- Keeps oil in and rain out at the top of a 10 kV bushing, where a brass stem leaves its porcelain.
- Datum: the porcelain's flat top face, with a hole 15 across. The stem is 12 across and stands in its middle.
- A nut presses a brass cap down over the joint until it lands on a hard pad, 2 thick and 26 across inside. In the cap is a 45° cone, 25 across at 2 above the datum and 13 across at 8 above.
- The seal must close both leak paths: along the stem and across the porcelain's face.
- Mineral oil to 100 °C; 35 kPa inside, or 28 kPa of vacuum at -25 °C. It has to last 25 years untouched.
- 3,000 a year.

One ring has to seal on two faces at right angles, and the cap's cone can press it on both. NBR withstands the mineral oil. The ring is compression moulded, because its sloping edge can't be cut from flat sheet with a plain die.

The bore is 11.6, so it grips the 12 mm stem even before the cap comes down. At 22 across, the ring reaches 3.5 past the edge of the porcelain's hole all round and has a firm seat. It also leaves 2 all round inside the pad, into which the squeezed rubber can spread.

It is 6.5 high, with a 2 mm chamfer at 45° round its upper edge. The chamfer lies parallel to the cone, so the cone bears on its whole width and not on a corner. With the cap landed, the cone would stand 1 lower than the free chamfer. That overlap pushes the rubber inward on the stem and down on the porcelain, and the pad stops the cap from crushing it further.

The part in FreeCAD (millimetres):

```python
"""HV stem seal."""

import FreeCAD as App
import Part
from FreeCAD import Vector

HV_SEAL_D = 22
HV_SEAL_H = 6.5
HV_SEAL_EDGE = 2
HV_STEM_D = 12
SEAL_GRIP = 0.4  # the seal's bore is so much smaller than the stem


def tube(bore, outside, height):
    """A washer, ring or tube that stands on z = 0."""
    return Part.makeCylinder(outside / 2, height).cut(Part.makeCylinder(bore / 2, height))


def rim_at(part, diameter, z):
    """The round edge of that diameter at that height."""
    return [
        e for e in part.Edges
        if isinstance(e.Curve, Part.Circle)
        and abs(2 * e.Curve.Radius - diameter) + abs(e.Curve.Center.z - z) < 1e-4
    ]


stem = HV_STEM_D
outside = HV_SEAL_D
height = HV_SEAL_H
edge = HV_SEAL_EDGE

seal = tube(stem - SEAL_GRIP, outside, height)
seal = seal.makeChamfer(edge, rim_at(seal, outside, height))

result = seal
Part.show(result)
```
